Rear housing of a servo motor: it carries brake, rear bearing, resolver and cable entry. IP67, up to 130 °C, 4,000 a year.

Axis = shaft; positions rearward from the front joint. "Quarters" means repeated every 90 degrees.
- Stator housing: register 145 mm, 6 deep, sealed by a 142 x 2 mm O-ring; M8 threads at (−41, 70), quarters.
- Brake: 130 mm outside, rear face at 32; M6 threads on a 118 mm circle at 45 degrees, quarters; 4 mm dowel at 180 degrees. Torque 36 N m.
- Steel bearing sleeve: 66.1 mm outside, 32.2 to 49.2; wave spring from 48 to 50.8. Load 2.4 kN.
- Resolver: 52 mm outside, 53 to 60; three M3 clamp screws on a 65 mm circle.
- Cover: joint at 44; M6 at (38, 68), quarters.
- Plug brackets at 44: M4 at (±15, 68), turned 0, 90 and 180 degrees.
- Harness gland: seat at 12, facing forward; window 22 x 52 at (−95, 0); M5 at (−93, ±35).
- Stator leads cross at (56, 0) in a 14 mm grommet for a 1.5 mm panel.
- Protective earth terminal: M4 at (47, −22), seat at 44.

Rooms on both sides of a bulkhead, a side box and many bosses call for a casting. A356 is gravity die cast, because the seats must be sound and watertight. Two cores meet at the 5 mm bulkhead. Walls are about 4.5 mm, but about 9 mm round the brake; draft is 1 degree outside and 2 degrees inside. Machined faces carry 1.2 mm of stock, and the sleeve's bore 3.2 to 3.8 mm.

Spigot, brake seat and sleeve bore share the shaft's axis, so they are turned in one chucking. The brake rests on five pads and the rim of the bearing's hub, in a seat 3 mm deep. The sleeve's bore is 66 mm, which makes the sleeve 0.1 mm tight; the hub round it is about 75 mm.

The M8 heads sit at 12 mm, in channels open to the rear, so that a key reaches them. The box opens forward, and its gland seat is milled flat for a gasket. At the grommet the bulkhead is counterbored to 1.5 mm. Lugs lift the bracket screws to the rim.

CAD program (FreeCAD, mm):

```python
"""Rear housing.

The shaft's axis is z, which runs to the rear. The front joint, from which the brief counts, lies at z = 139.
"""

import FreeCAD as App
import Part
from FreeCAD import Vector
import math

HOUSING_END = 139
BOX_Z = 151  # front of the cable box, seats of the rear tie screws, and parting of the rear housing
RIM_Z = 183
HALF = 77.5
BARREL_R = 77
RIB_TIE = 48
RIB_COVER = 45
EDGE_R = 3
QUARTERS = (0, 90, 180, 270)
TIE_AT = (-41, 70)
CHANNEL_AT = (-33.5, 63)  # inner corner of the channel behind a tie screw
CHANNEL_W = 15
CHANNEL_R = 6
LIP_R = 1
DRAFT = 1
CORE_DRAFT = 2
STOCK = 1.2
CLEARANCE = {3: 3.4, 4: 4.5, 5: 5.5, 6: 6.6, 8: 9, 10: 11}
PITCH = {3: 0.5, 4: 0.7, 5: 0.8, 6: 1, 8: 1.25, 10: 1.5, 12: 1.75}
LEAD_IN = 0.5
SPIGOT_PLAY = 0.05
SPIGOT_L = 6
SPIGOT_BORE = 137
SPIGOT_GROOVE_W = 2.6
SPIGOT_GROOVE_DEPTH = 1.55
REAR_REGISTER_D = 145
BRAKE_OD = 130
BRAKE_END = 171
BRAKE_PCD = 118
BRAKE_SCREW_ANGLES = (45, 135, 225, 315)
DOWEL_D = 4
DOWEL_PLAY = 0.2
DOWEL_ANGLE = 180
BOX_HALF, BOX_KNEE, BOX_END, BOX_END_HALF = 49, -90, -114, 37
BOX_PLAN = ((0, BOX_HALF), (BOX_KNEE, BOX_HALF), (BOX_END, BOX_END_HALF), (BOX_END, -BOX_END_HALF), (BOX_KNEE, -BOX_HALF), (0, -BOX_HALF))
WALL = 4.5
BULKHEAD_Z, BULKHEAD_END = 174, 179
BOX_FLOOR = 155.5
CAST_R = 2
PAD_W, PAD_Z = 14, 168
REAR_BEARING = (30, 62, 16)  # 6206
REAR_BEARING_Z = BRAKE_END
SLEEVE_OD = 66
SLEEVE_L = 17
WAVE_H = 2.8
WAVE_Z = REAR_BEARING_Z + REAR_BEARING[2]
WAVE_BORE = 62.4
SLEEVE_Z = BRAKE_END + 0.2  # it stays clear of the brake
SLEEVE_END = SLEEVE_Z + SLEEVE_L
BEARING_HUB_D, BEARING_HUB_END, BEARING_WALL_D = 75, 199, 44
WINDOW_X, WINDOW_W, WINDOW_L, WINDOW_R = -95, 22, 52, 5
GLAND_SCREWS = ((-93, 35), (-93, -35))
GLAND_TAP, GLAND_BOSS_D, GLAND_BOSS_END = 12, 13, 169
GROMMET_AT = (56, 0)
GROMMET_HOLE = 14
GROMMET_PANEL = 1.5
GROMMET_SEAT_D = 20
SMALL_BOSS_D, SMALL_TAP = 12, 7.5
EARTH_AT = (47, -22)
RESOLVER_OD = 52
RESOLVER_Z = 192
CLAMP_PCD = 65
CLAMP_TAP = 6.5
CLAMP_RELIEF_D, CLAMP_RELIEF = 71, 0.5  # each clamp bridges this, from the rim of the hub to the resolver
CLAMP_ANGLES = (0, 120, 240)
BRACKET_ANGLES = (0, 90, 180)
BRACKET_HOLES = ((-15, 68), (15, 68))
COVER_WALL = 3
COVER_SCREW_AT = (38, 68)
COVER_TAP = 12
RECESS_AT = (31.5, 61.5)
RECESS_W = 13
SLAB = 10  # thickness of the slabs, standing on z = 0, from which the outlines are taken
Z_AXIS = Vector(0, 0, 1)


def turn(point, angle):
    """A point of the cross-section, turned about the shaft."""
    c, s = math.cos(math.radians(angle)), math.sin(math.radians(angle))
    return (point[0] * c - point[1] * s, point[0] * s + point[1] * c)


def circle_of(diameter, angles):
    return [turn((diameter / 2, 0), angle) for angle in angles]


def lean(depth, angle):
    return depth * math.tan(math.radians(angle))


TIES = [turn(TIE_AT, a) for a in QUARTERS]
COVER_SCREWS = [turn(COVER_SCREW_AT, a) for a in QUARTERS]
BRAKE_SCREWS = circle_of(BRAKE_PCD, BRAKE_SCREW_ANGLES)
DOWEL_AT = turn((BRAKE_PCD / 2, 0), DOWEL_ANGLE)
CLAMP_SCREWS = circle_of(CLAMP_PCD, CLAMP_ANGLES)
BRACKET_SCREWS = [turn(hole, a) for a in BRACKET_ANGLES for hole in BRACKET_HOLES]
RIM_INSET = lean(RIM_Z - BOX_Z, DRAFT)


def revolved(points):
    """Half a section (radius, z), revolved about the shaft."""
    corners = [Vector(r, 0, z) for r, z in points]
    return Part.Face(Part.makePolygon(corners + corners[:1])).revolve(Vector(), Z_AXIS, 360)


def drill_depth(size, thread):
    return thread + 2 * PITCH[size]


def tapped_hole(size, thread, way):
    """A blind thread with its core hole and drill point, from z = 0 toward +z (way 1) or -z (way -1)."""
    core, deep = (size - PITCH[size]) / 2, drill_depth(size, thread)
    return revolved([(r, way * z) for r, z in [(0, 0), (size / 2, 0), (size / 2, thread), (core, thread), (core, deep), (0, deep + lean(core, 20))]])


def spigot(diameter, foot, way):
    """Outline of a housing spigot with its O-ring groove, from its end to its foot."""
    r, land = (diameter - SPIGOT_PLAY) / 2, (SPIGOT_L - SPIGOT_GROOVE_W) / 2
    floor = diameter / 2 - SPIGOT_GROOVE_DEPTH
    points = [(r - LEAD_IN, SPIGOT_L), (r, SPIGOT_L - LEAD_IN), (r, SPIGOT_L - land), (floor, SPIGOT_L - land), (floor, land), (r, land), (r, 0)]
    return [(x, foot + way * z) for x, z in points]


def rounded(slab, radius):
    """A slab with a fillet on each upright edge at which its outline has a kink."""
    slab = slab.removeSplitter().Solids[0]
    kinks = []
    for edge in slab.Edges:
        if edge.BoundBox.ZLength > SLAB / 2:
            middle = edge.CenterOfMass
            sides = [face for face in slab.Faces if any(e.isSame(edge) for e in face.Edges)]
            a, b = [face.normalAt(*face.Surface.parameter(middle)) for face in sides]
            if a.cross(b).Length > 0.02:
                kinks.append(edge)
    return slab.makeFillet(radius, kinks)


def outline_of(slab):
    return min(slab.Faces, key=lambda face: face.CenterOfMass.z).OuterWire


def offset(outline, amount, z=0):
    """An outline of lines and arcs without kinks, moved outward by an amount and laid at height z."""
    edges = outline.OrderedEdges
    starts = []
    for before, edge in zip(edges[-1:] + edges[:-1], edges):
        joints = [v.Point for v in before.Vertexes]
        starts.append(min([v.Point for v in edge.Vertexes], key=lambda p: min(p.distanceToPoint(q) for q in joints)))
    ends = starts[1:] + starts[:1]
    area = sum(a.x * b.y - b.x * a.y for a, b in zip(starts, ends))
    outward = amount if area > 0 else -amount
    up = Vector(0, 0, z)

    corners, middles = [], []
    for edge, a, b in zip(edges, starts, ends):
        m = edge.valueAt((edge.FirstParameter + edge.LastParameter) / 2)
        if m.distanceToLine(a, b - a) < 1e-4:
            normal = Vector(b.y - a.y, a.x - b.x, 0).normalize()
            corners.append(a + normal * outward + up)
            middles.append(None)
        else:
            centre = Part.Circle(a, m, b).Center
            growth = outward if (m - a).cross(b - m).z > 0 else -outward
            corners.append(a + (a - centre).normalize() * growth + up)
            middles.append(m + (m - centre).normalize() * growth + up)

    moved = []
    for a, m, b in zip(corners, middles, corners[1:] + corners[:1]):
        curve = Part.LineSegment(a, b) if m is None else Part.Arc(a, m, b)
        moved.append(curve.toShape())
    return Part.Wire(moved)


def drafted(outline, z, length, draft):
    """The solid from an outline at height z along the shaft; a positive draft narrows it on its way."""
    return Part.makeLoft([offset(outline, 0, z), offset(outline, -lean(abs(length), draft), z + length)], True, True)


def slot(start, end, width):
    """Outline of a slot between the centres of its round ends."""
    a, b = Vector(*start), Vector(*end)
    along = (b - a).normalize() * (width / 2)
    side = Vector(-along.y, along.x, 0)
    return Part.Wire([
        Part.LineSegment(a - side, b - side).toShape(),
        Part.Arc(b - side, b + along, b + side).toShape(),
        Part.LineSegment(b + side, a + side).toShape(),
        Part.Arc(a + side, a - along, a - side).toShape(),
    ])


def body_slab(box=False, edge=EDGE_R):
    rib = Part.makeBox(RIB_TIE + RIB_COVER, HALF, SLAB, Vector(-RIB_TIE, 0, 0))
    parts = [rib.rotated(Vector(), Z_AXIS, a) for a in QUARTERS]
    if box:
        points = [Vector(x, y, 0) for x, y in BOX_PLAN]
        parts.append(Part.Face(Part.makePolygon(points + points[:1])).extrude(Vector(0, 0, SLAB)))
    return rounded(Part.makeCylinder(BARREL_R, SLAB).multiFuse(parts), edge)


def corner_cuts(corner, width, toward, grown=0):
    """Four cuts that take one edge off each rib; in the side of the cable box the cut is a U."""
    cuts = []
    for angle in QUARTERS:
        across = 2 * width + 2 * grown
        out = (width if angle == 90 else 2 * width) + 2 * grown
        x = corner[0] - toward * grown
        block = Part.makeBox(across, out, SLAB, Vector(x if toward > 0 else x - across, corner[1] - grown, 0))
        cuts.append(rounded(block, CHANNEL_R + grown).rotated(Vector(), Z_AXIS, angle))
    return cuts


def channels(grown=0):
    return corner_cuts(CHANNEL_AT, CHANNEL_W, -1, grown)


def recesses(grown=0):
    return corner_cuts(RECESS_AT, RECESS_W, 1, grown)


def rear_outline():
    return outline_of(rounded(body_slab(box=True).cut(channels()), LIP_R))


def room_outline():
    """The room under the cover, at the gasket."""
    inside = offset(outline_of(body_slab(box=True, edge=WALL + EDGE_R)), -WALL)
    room = Part.Face(inside).extrude(Vector(0, 0, SLAB))
    room = room.cut(channels(WALL - RIM_INSET)).cut(recesses(COVER_WALL))
    return outline_of(rounded(room, CAST_R))


REAR_SPIGOT = spigot(REAR_REGISTER_D, HOUSING_END, -1)
SPIGOT_END = HOUSING_END - SPIGOT_L
SLEEVE_SEAT = [(SLEEVE_OD / 2 + LEAD_IN, BRAKE_END), (SLEEVE_OD / 2, BRAKE_END + LEAD_IN), (SLEEVE_OD / 2, SLEEVE_END), (WAVE_BORE / 2, SLEEVE_END)]
REAR_BEARING_SEAT = [*SLEEVE_SEAT, (WAVE_BORE / 2, WAVE_Z + WAVE_H), (BEARING_WALL_D / 2, WAVE_Z + WAVE_H), (BEARING_WALL_D / 2, RESOLVER_Z)]
BRAKE_SEAT = [(BRAKE_OD / 2 + LEAD_IN, PAD_Z), (BRAKE_OD / 2, PAD_Z + LEAD_IN), (BRAKE_OD / 2, BRAKE_END)]


def window():
    block = Part.makeBox(WINDOW_W, WINDOW_L, SLAB, Vector(WINDOW_X - WINDOW_W / 2, -WINDOW_L / 2, 0))
    return outline_of(rounded(block, WINDOW_R))


def brake_room():
    """What the front core forms: the room round the brake, less its five pads and the end of the bearing hub."""
    mouth = SPIGOT_END - STOCK
    depth = BULKHEAD_Z - mouth
    room = Part.makeCone(SPIGOT_BORE / 2, SPIGOT_BORE / 2 - lean(depth, CORE_DRAFT), depth, Vector(0, 0, mouth))
    room = room.makeFillet(CAST_R, [e for e in room.Edges if e.BoundBox.ZMin > BULKHEAD_Z - 0.1])
    for a in (*BRAKE_SCREW_ANGLES, DOWEL_ANGLE):
        pad = slot(turn((BRAKE_PCD / 2, 0), a), turn((BRAKE_PCD / 2 + PAD_W, 0), a), PAD_W)
        room = room.cut(drafted(pad, BULKHEAD_Z, PAD_Z - BULKHEAD_Z, 2 * CORE_DRAFT))
    hub, length = BEARING_HUB_D / 2, BULKHEAD_Z - PAD_Z
    return room.cut(Part.makeCone(hub - lean(length, 2 * CORE_DRAFT), hub, length, Vector(0, 0, PAD_Z)))


def plug_room():
    """What the rear core forms: the room under the cover and the cable box, less bulkhead and bosses."""
    top = RIM_Z + STOCK
    room = drafted(room_outline(), top, BOX_FLOOR - top, CORE_DRAFT)
    bulkhead, height = SPIGOT_BORE / 2 + WALL + 1, BULKHEAD_END - BOX_FLOOR
    room = room.cut(Part.makeCone(bulkhead, bulkhead - lean(height, CORE_DRAFT), height, Vector(0, 0, BOX_FLOOR)))
    room = room.cut(Part.makeBox(3 * HALF, 3 * HALF, height, Vector(-HALF + CHANNEL_W, -1.5 * HALF, BOX_FLOOR)))
    for points, d in ((BRAKE_SCREWS, PAD_W), ([EARTH_AT], SMALL_BOSS_D)):
        for x, y in points:
            room = room.cut(Part.makeCone(d / 2 + lean(top - BOX_FLOOR, CORE_DRAFT), d / 2, top - BOX_FLOOR, Vector(x, y, BOX_FLOOR)))
    for a in BRACKET_ANGLES:  # lugs for the plug brackets
        for x, y in BRACKET_HOLES:
            lug = slot(turn((x, y), a), turn((x, y + SMALL_BOSS_D / 2), a), SMALL_BOSS_D)
            room = room.cut(drafted(lug, BOX_FLOOR, top - BOX_FLOOR, CORE_DRAFT))
    for x, y in GLAND_SCREWS:  # ledges for the gland screws
        middle = y + math.copysign(GLAND_BOSS_D / 2, y)
        ends = []
        for z in (BOX_FLOOR, GLAND_BOSS_END):
            inset = lean(z - BOX_FLOOR, CORE_DRAFT)
            w, h = 2 * GLAND_BOSS_D - inset, GLAND_BOSS_D - inset
            ends.append(Part.makePolygon([Vector(x + i * w, middle + j * h, z) for i, j in ((1, 1), (-1, 1), (-1, -1), (1, -1), (1, 1))]))
        room = room.cut(Part.makeLoft(ends, True, True))
    opening = drafted(window(), BOX_Z - STOCK, BOX_FLOOR - BOX_Z + STOCK, -CORE_DRAFT)
    return room.fuse(opening).removeSplitter()


def rear_housing_casting():
    hub_end = BEARING_HUB_END + STOCK
    hub, hub_l = BEARING_HUB_D / 2, hub_end - BULKHEAD_END
    register = REAR_REGISTER_D / 2 + STOCK
    casting = drafted(outline_of(body_slab()), BOX_Z, HOUSING_END - STOCK - BOX_Z, DRAFT)
    casting = casting.fuse(drafted(rear_outline(), BOX_Z, RIM_Z + STOCK - BOX_Z, DRAFT))
    casting = casting.fuse(Part.makeCone(register, register + lean(SPIGOT_L, CORE_DRAFT), SPIGOT_L, Vector(0, 0, SPIGOT_END - STOCK)))
    casting = casting.removeSplitter().cut(plug_room())
    casting = casting.fuse(Part.makeCone(hub + lean(hub_l, CORE_DRAFT), hub, hub_l, Vector(0, 0, BULKHEAD_END)))
    return casting.removeSplitter().cut(brake_room())


far, cut = 2 * HALF, 2 * STOCK
housing = rear_housing_casting()
housing = housing.cut(revolved([(0, SPIGOT_END - cut), (0, SPIGOT_END), *REAR_SPIGOT, (far, HOUSING_END), (far, SPIGOT_END - cut)]))
housing = housing.cut(revolved([(0, PAD_Z), *BRAKE_SEAT, *REAR_BEARING_SEAT, (RESOLVER_OD / 2, RESOLVER_Z), (RESOLVER_OD / 2, BEARING_HUB_END), (0, BEARING_HUB_END)]))
rim = BEARING_HUB_D / 2 + 2
housing = housing.cut(revolved([(rim, RIM_Z), (far, RIM_Z), (far, RIM_Z + cut), (rim, RIM_Z + cut)]))
housing = housing.cut(Part.makeCylinder(far, cut, Vector(0, 0, BEARING_HUB_END)))
housing = housing.cut(Part.makeCylinder(CLAMP_RELIEF_D / 2, CLAMP_RELIEF, Vector(0, 0, BEARING_HUB_END - CLAMP_RELIEF)))
housing = housing.cut(Part.makeCylinder(GROMMET_SEAT_D / 2, RIM_Z - BULKHEAD_Z, Vector(*GROMMET_AT, BULKHEAD_Z + GROMMET_PANEL)))
for points, d in ((TIES, CLEARANCE[8]), (BRAKE_SCREWS, CLEARANCE[6]), ([GROMMET_AT], GROMMET_HOLE), ([DOWEL_AT], DOWEL_D + DOWEL_PLAY)):
    for x, y in points:
        housing = housing.cut(Part.makeCylinder(d / 2, RIM_Z - SPIGOT_END + 2 * cut, Vector(x, y, SPIGOT_END - cut)))
for points, z, size, thread, way in ((COVER_SCREWS, RIM_Z, 6, COVER_TAP, -1), (CLAMP_SCREWS, BEARING_HUB_END - CLAMP_RELIEF, 3, CLAMP_TAP, -1), (BRACKET_SCREWS, RIM_Z, 4, SMALL_TAP, -1), (GLAND_SCREWS, BOX_Z, 5, GLAND_TAP, 1)):
    for x, y in points:
        housing = housing.cut(tapped_hole(size, thread, way).translated(Vector(x, y, z)))
housing = housing.cut(Part.makeCylinder(4 / 2, RIM_Z - BULKHEAD_Z, Vector(*EARTH_AT, BULKHEAD_Z)))  # M4 through the bulkhead

result = housing.removeSplitter()
Part.show(result)
```
